- Main member of a robot's upper arm, between shoulder and elbow.
- Datum: the shoulder of the lower end fitting, z = 0; the upper fitting's shoulder is at z = 258.
- Each aluminium fitting enters the member with a round spigot, 72.9 mm across and 24 long. It has six M4 threads round it, 9 mm from the shoulder, for countersunk screws, and is bonded as well.
- Round each end, screw heads of 7 mm on a 104 mm circle must stay reachable from the side.
- A cable with plugs runs through.
- Loads: 200 N m of bending and 200 N m of twist at peak. A 5 kg load 682 mm beyond the middle may add 0.1 mm of sag there through this piece.
- Light, as the shoulder motor lifts it; visible, and touched by people.
- 300 a year.

Twist and bending from every side call for a round tube, and aluminium keeps it light. Stiffness sets the size. At 84 mm outside with a 6 mm wall, 5 kg bends it by 33.5 N m x 258 mm / (69 GPa x 1.12 x 10⁶ mm⁴), which moves the load by 0.08 mm. Stress hardly counts: 200 N m over the 25,000 mm³ of the bored ends gives 8 MPa, screw holes apart.

An outside of 84 mm also leaves 6.5 mm between the tube and the screw heads round it.

It is made from drawn 6061-T6 tube, which has no true bore. Both ends are therefore bored to 73 mm over 25 mm, for an even glue line of 0.05 mm, and eased at the mouth. A short cone leads back to the 72 mm bore.

Six countersunk holes at each end sink the M4 heads 0.25 mm under the round surface, so nothing stands out. The tube is painted.

The part in build123d (millimetres):

```python
"""Upper arm tube."""

import math
from dataclasses import dataclass
from functools import cache
from typing import NamedTuple
from build123d import *

UPPER_ARM = 408


@dataclass(frozen=True)
class Joint:
    """A joint module. Its axis is z, with the output toward -z and the cap toward +z; the side port points along +x at z = 0."""

    name: str
    r: float  # housing and port
    out: float  # to the face that the output is bolted to
    port: float  # to the port's face
    top: float  # to the top of the cap
    rim_z: float  # slanted rim under the cap, on the axis
    rim_angle: float
    bead: float  # height of the cap's bead
    cap_edge: float
    screw: int  # thread, count and circle of the screw rings
    count: int
    port_circle: float
    pilot: float
    dowel: float
    ring_rim: float
    ring_t: float
    ledge: float  # heights over the port's face: of the hub's seat, and of the radial screws
    cone_z: float
    grip: float  # flange under the head of a port screw
    port_screw: int  # screw lengths
    gear_screw: int
    cone_screw: tuple  # thread and length of the coupling's radial screws
    hub_t: float
    hub_boss: float
    hub_dowel: tuple  # diameter, length, circle
    gear_d: float  # hat-type strain wave unit with crossed roller bearing
    gear_len: float
    race_len: float
    gear_circle: float
    spline_d: float
    out_circle: float
    out_count: int
    cam_d: float
    cam_len: float
    nose: float  # the shaft under the wave generator, and under the brake hub
    tail: float
    circlip: tuple  # DIN 471: groove, thickness, collar
    bearing: tuple  # bore, outside, width
    tube_bearing: tuple
    seal: tuple
    lip: float
    stator_d: float
    stator_len: float
    coil_head: float
    rotor_d: float
    slots: int
    poles: int
    rotor_bore: float
    tube: tuple  # outside, bore
    encoder_ring: tuple
    nonius: tuple  # pole pairs and pole width of the master track
    channel: float  # wire channel from the port to the boards
    plate_t: float
    plate_turn: float
    brake_hub: float
    slip_d: float  # outside of the slip spring and its preload ring
    star_d: float  # the star's ring, under its teeth
    solenoid_r: float
    teeth: int
    brake_angle: float
    encoder_angle: float
    posts: int
    post_r: float
    encoder_post_turn: float
    board_flat: float

    z_front = property(lambda j: -j.out + j.ring_t + JOINT_GAP)
    z_radial = property(lambda j: -j.out + j.cone_z)
    z_spline = property(lambda j: -j.out + j.hub_t)
    z_cam = property(lambda j: j.z_spline + 2)
    z_groove = property(lambda j: j.z_cam - j.circlip[1] - 0.1)
    z_collar = property(lambda j: j.z_groove - j.circlip[2])
    z_seal = property(lambda j: j.z_collar - 0.5 - j.seal[2])
    z_mouth = property(lambda j: -j.out + j.ledge - j.hub_boss)
    z_wall = property(lambda j: j.z_spline + j.gear_len)
    z_bearing = property(lambda j: j.z_wall + j.lip)
    z_floor = property(lambda j: j.z_bearing + j.bearing[2])
    z_stack = property(lambda j: j.z_floor + j.lip + j.coil_head)
    stack = property(lambda j: j.stator_len - 2 * j.coil_head)
    z_seat = property(lambda j: j.z_floor + j.lip + j.stator_len + 2)
    z_rear_bearing = property(lambda j: j.z_seat + 0.5)
    z_plate = property(lambda j: j.z_seat + j.plate_t)
    z_encoder = property(lambda j: j.z_plate + LONG_POST)
    z_drive = property(lambda j: j.z_plate + DRIVE_POST)
    top_post = property(lambda j: LONG_POST if j.posts == 4 else SHORT_POST)
    z_boss = property(lambda j: j.z_drive + BOARD_T + j.top_post)
    shaft_bore = property(lambda j: j.tube[0] + 1)
    room_r = property(lambda j: j.gear_d / 2)
    channel_x = property(lambda j: j.stator_d / 2 + 3.5)
    channel_z = property(lambda j: (-j.channel / 2 - 2, j.pilot / 2 - 3))
    slip_ring = property(lambda j: (j.slip_d, j.brake_hub - 4))
    pin_r = property(lambda j: j.solenoid_r - PIN_THROW)
    bus_x = property(lambda j: j.room_r - 7.5)
    rim = property(lambda j: Pos(0, 0, j.rim_z) * Rot(0, -j.rim_angle, 0))
    port_face = property(lambda j: Pos(j.port, 0, 0) * Rot(0, 90, 0))


LARGE = Joint("Large", r=59, out=74, port=66.5, top=82, rim_z=41.5, rim_angle=17, bead=6, cap_edge=6, screw=4, count=12, port_circle=104,
              pilot=94, dowel=3, ring_rim=2.4, ring_t=13.5, ledge=3, cone_z=7.5, grip=8.5, port_screw=16, gear_screw=30, cone_screw=(6, 12), hub_t=11.5, hub_boss=8.5, hub_dowel=(6, 10, 56),
              gear_d=110, gear_len=34, race_len=22, gear_circle=102, spline_d=85, out_circle=77, out_count=16, cam_d=61, cam_len=14, nose=28, tail=25, circlip=(26.6, 1.5, 2.1),
              bearing=(30, 42, 7), tube_bearing=(20, 27, 4), seal=(25, 32, 4), lip=2, stator_d=85, stator_len=36, coil_head=5, rotor_d=54, slots=18, poles=16, rotor_bore=33,
              tube=(20, 18), encoder_ring=(56, 40), nonius=(64, 1.28), channel=24, plate_t=6, plate_turn=25, brake_hub=50, slip_d=54, star_d=54, solenoid_r=36, teeth=8,
              brake_angle=90, encoder_angle=-90, posts=4, post_r=48, encoder_post_turn=12, board_flat=42)
PITCH = {1.6: 0.35, 2.5: 0.45, 3: 0.5, 4: 0.7, 5: 0.8, 6: 1, 8: 1.25, 10: 1.5}
CLEAR = {2.5: 2.9, 3: 3.4, 4: 4.5, 5: 5.5, 6: 6.6, 8: 9}
SINK = {2.5: 5.6, 3: 6.72, 4: 8.96, 5: 11.2}
SUNK = 0.25  # countersunk heads lie this far under a round face
LEAD_IN = 0.5
JOINT_GAP = 0.5
BOARD_T = 1.6
DRIVE_POST = 30
LONG_POST = 18
SHORT_POST = 10
PIN_THROW = 2
ARM_D = 84
ARM_WALL = 6
ARM_SPIGOT = 24
ARM_PIN_Z = 9
ARM_TUBE = UPPER_ARM - 2 * (LARGE.port + LARGE.grip)


class Holes(NamedTuple):
    """Like holes. Each place lies in a hole's mouth, with z out of the metal. Kinds: drill, tap, ream, flat (a counterbore)."""

    kind: str
    d: float
    depth: float
    places: list
    sink: float = 0
    pitch: float = 0

    lead = property(lambda h: h.pitch or PITCH[h.d])
    core = property(lambda h: round(h.d - h.lead + 0.001, 1))
    core_depth = property(lambda h: h.depth + 1.6 * h.lead)


def circle_of(d, count, start=0.0, on=Location()):
    """Places on a bolt circle."""
    return [on * Rot(0, 0, start + k * 360 / count) * Pos(d / 2, 0, 0) for k in range(count)]


def radial(r, z, count, start=0.0, on=Location()):
    """Places round a cylinder, facing outward."""
    return [place * Pos(0, 0, z) * Rot(0, 90, 0) for place in circle_of(2 * r, count, start, on)]


def countersunk(m, places, through, sunk=SUNK):
    return Holes("drill", CLEAR[m], through, places, sink=SINK[m] + 2 * sunk)


def corners(points):
    """An outline of (r, z) corners; a third number chamfers that corner."""
    out = []
    for before, point, after in zip([points[-1], *points], points, [*points[1:], points[0]]):
        if len(point) == 2:
            out.append(point)
            continue
        for other in (before, after):
            share = point[2] / math.dist(point[:2], other[:2])
            out.append((point[0] + (other[0] - point[0]) * share, point[1] + (other[1] - point[1]) * share))
    return out


def outline(points, plane=Plane.XZ):
    return Face(Wire.make_polygon([plane.from_local_coords(p) for p in corners(points)]))


def turned(points, mode=Mode.ADD):
    revolve(outline(points), Axis.Z, mode=mode)


def drill(all_holes):
    for h in all_holes:
        r = h.d / 2
        mouth = [(h.sink / 2 + 0.2, 0.2), (r, r - h.sink / 2)] if h.sink else [(r, 0.3)]
        floor = [(h.core / 2, -h.depth), (h.core / 2, -h.core_depth), (0, -h.core_depth)] if h.kind == "tap" else [(0, -h.depth)]
        with Locations(*h.places):
            add(Solid.revolve(outline([(0, 0.2), *mouth, (r, -h.depth), *floor]), 360, Axis.Z), mode=Mode.SUBTRACT)


def arm_pins(r, z):
    return radial(r, z, 6)


def link_tube_profile(d, wall, length, spigot):
    """Drawn tube, bored true at both ends."""
    bore, seat = d / 2 - wall, d / 2 - wall + 0.5
    return [(seat, 0, LEAD_IN), (d / 2, 0, 0.3), (d / 2, length, 0.3), (seat, length, LEAD_IN), (seat, length - spigot - 1), (bore, length - spigot - 2),
            (bore, spigot + 2), (seat, spigot + 1)]


def arm_tube_holes():
    return [countersunk(4, [*arm_pins(ARM_D / 2, ARM_PIN_Z), *arm_pins(ARM_D / 2, ARM_TUBE - ARM_PIN_Z)], ARM_WALL + 1)]


@cache
def make_upper_arm_tube():
    with BuildPart() as part:
        turned(link_tube_profile(ARM_D, ARM_WALL, ARM_TUBE, ARM_SPIGOT))
        drill(arm_tube_holes())
    return part.part


result = make_upper_arm_tube()
```
